- Joins two swinging blades to a rotor's shaft. Datum: the rotor axis at the face that the blades lie on; z up, mm.
- Shaft: 1.49 across, top end at z 1.3. Its top 2 mm have a flat 0.45 from the axis. On the same side is a notch, 1.35 high, centred at z -2.5, floor 0.3 from the axis, meant for a locking member.
- Blades: eyes 5.8 across with 3.2 bores, 5.7 either side of the axis, 2.9 high. The eye's inner half is cut away up to z 0.9, leaving a step 0.5 outward of the pivot's centre. Each must swing freely, 90° to either side, and stop there.
- Cap above: rests at z 3.1 over both pivots, held by two 1.4 screws there.
- Arm below: z -4.9.
- Load: 7 N mm and 0.6 N of lift; each blade pulls outward with 10 N at 5,500 rpm.
- Needed: 400,000 a year.

The blades' pull is the main load. Each turns on a 3 mm post, bored 1.1 mm for the cap's screw. The blade bears on it between z 0.9 and 2.9, so 10 N x 1.9 mm bends the post with 19 N mm, about 7 MPa. ABS carries that and holds a tapping screw well. The posts are 3.1 mm high, so the cap rests on them and leaves the 2.9 mm eyes 0.2 mm free.

A rib 1 mm wide and 0.8 high joins the posts. At 90° the blade's step meets its side, so the stop needs no extra piece.

The socket reaches down to z -4.55, which leaves 0.35 mm above the arm. A flat in its closed top end takes the torque. For lift, a 1.4 x 6 screw crosses the socket through the shaft's notch: it passes a 1.5 mm hole beside the shaft and bites in 2.8 mm of boss on the far side. One stepped slide in the mould forms that hole.

CAD program (CadQuery, mm):

```python
"""Rotor hub."""

import math
import cadquery as cq

SIDES = (1, -1)
ABS_WALL = 0.9
DRAFT = 0.75
PLAY = 0.1
LEAD_IN = 0.3
SCREW_D = 1.4
PILOT = 1.1
BOSS = 3.0
RIM = 1.8
ARM_FLOOR = RIM + ABS_WALL
LOWER_BEARING_Z = ARM_FLOOR + 0.2
SHAFT_D = 1.49
SHAFT_L = 17.5
SHAFT_FLAT = 0.45
SHAFT_FLAT_L = 2
SHAFT_Z = LOWER_BEARING_Z
SHAFT_NOTCH = 0.3
HUB_Z, PIVOT_R = 19.1, 5.7
HUB_SOCKET_D, HUB_SOCKET_L, HUB_PLATE_W, HUB_PLAY = 4, 4.55, 5.4, 0.02
CROSS_SCREW_X, CROSS_SCREW_Y, CROSS_SCREW_Z = 2, SHAFT_NOTCH + SCREW_D / 2 + HUB_PLAY, -2.5  # its head's seat
CROSS_SCREW_L, CROSS_CLEAR, CROSS_PILOT_X = 6, 1.5, -0.9  # its thread begins beyond the shaft
PIVOT_D = 3
PIVOT_H = 3.1
STOP_RIB_W = 1
STOP_RIB_H = 0.8


def tan(degrees):
    return math.tan(math.radians(degrees))


PIVOTS = [(side * PIVOT_R, 0) for side in SIDES]
SHAFT_END = SHAFT_Z + SHAFT_L - HUB_Z
CROSS_BOSS_END = CROSS_SCREW_X - CROSS_SCREW_L + 0.3


def make_rotor_hub():
    # plate with its two pivots
    hub = (
        cq.Workplane("XY")
        .slot2D(2 * PIVOT_R + HUB_PLATE_W, HUB_PLATE_W)
        .extrude(-ABS_WALL)
        .pushPoints(PIVOTS)
        .circle(PIVOT_D / 2)
        .extrude(PIVOT_H)
        .faces(">Z")
        .edges()
        .chamfer(0.2)
    )

    # shaft socket, drafted both ways from the plate
    socket_r = HUB_SOCKET_D / 2 - 0.1
    collar_r = HUB_SOCKET_D / 2 - 0.3
    collar_top = SHAFT_END + ABS_WALL
    socket = (
        cq.Workplane("XZ")
        .polyline([
            (0, -HUB_SOCKET_L),
            (socket_r, -HUB_SOCKET_L),
            (socket_r + (HUB_SOCKET_L - ABS_WALL) * tan(DRAFT), -ABS_WALL),
            (collar_r + collar_top * tan(DRAFT), 0),
            (collar_r, collar_top),
            (0, collar_top),
        ])
        .close()
        .revolve(360, (0, 0), (0, 1))
    )
    rib = cq.Workplane("XY").box(2 * PIVOT_R, STOP_RIB_W, STOP_RIB_H, centered=(True, True, False))
    hub = hub.union(socket).union(rib)
    hub = hub.faces(">Z").workplane(origin=(0, 0, 0)).pushPoints(PIVOTS).hole(PILOT)

    # the cross screw seats on this boss, passes through the shaft's notch and holds in the far side
    boss = (
        cq.Workplane("YZ", origin=(CROSS_BOSS_END, 0, 0))
        .moveTo(CROSS_SCREW_Y - BOSS / 2, -ABS_WALL)
        .lineTo(CROSS_SCREW_Y - BOSS / 2, CROSS_SCREW_Z)
        .threePointArc(
            (CROSS_SCREW_Y, CROSS_SCREW_Z - BOSS / 2),
            (CROSS_SCREW_Y + BOSS / 2, CROSS_SCREW_Z),
        )
        .lineTo(CROSS_SCREW_Y + BOSS / 2, -ABS_WALL)
        .close()
        .extrude(CROSS_SCREW_X - CROSS_BOSS_END)
    )
    hub = hub.union(boss)

    # shaft bore with its lead-in, and the flat that drives it
    bore_r = SHAFT_D / 2 + HUB_PLAY
    bore = (
        cq.Workplane("XZ")
        .polyline([
            (0, -HUB_SOCKET_L),
            (bore_r + LEAD_IN, -HUB_SOCKET_L),
            (bore_r, -HUB_SOCKET_L + LEAD_IN),
            (bore_r, SHAFT_END),
            (0, SHAFT_END),
        ])
        .close()
        .revolve(360, (0, 0), (0, 1))
    )
    flat_l = SHAFT_FLAT_L - 2 * PLAY
    flat = (
        cq.Workplane("XY", origin=(0, SHAFT_FLAT + HUB_PLAY, SHAFT_END - flat_l))
        .box(SHAFT_D, SHAFT_D / 3, flat_l, centered=(True, False, False))
    )
    hub = hub.cut(bore).union(flat)

    # cross screw hole: pilot all along, clearance from the head to the thread
    pilot = (
        cq.Workplane("YZ", origin=(CROSS_BOSS_END, CROSS_SCREW_Y, CROSS_SCREW_Z))
        .circle(PILOT / 2)
        .extrude(CROSS_SCREW_X - CROSS_BOSS_END)
    )
    clearance = (
        cq.Workplane("YZ", origin=(CROSS_PILOT_X, CROSS_SCREW_Y, CROSS_SCREW_Z))
        .circle(CROSS_CLEAR / 2)
        .extrude(CROSS_SCREW_X - CROSS_PILOT_X)
    )
    return hub.cut(pilot).cut(clearance)


result = make_rotor_hub()
```
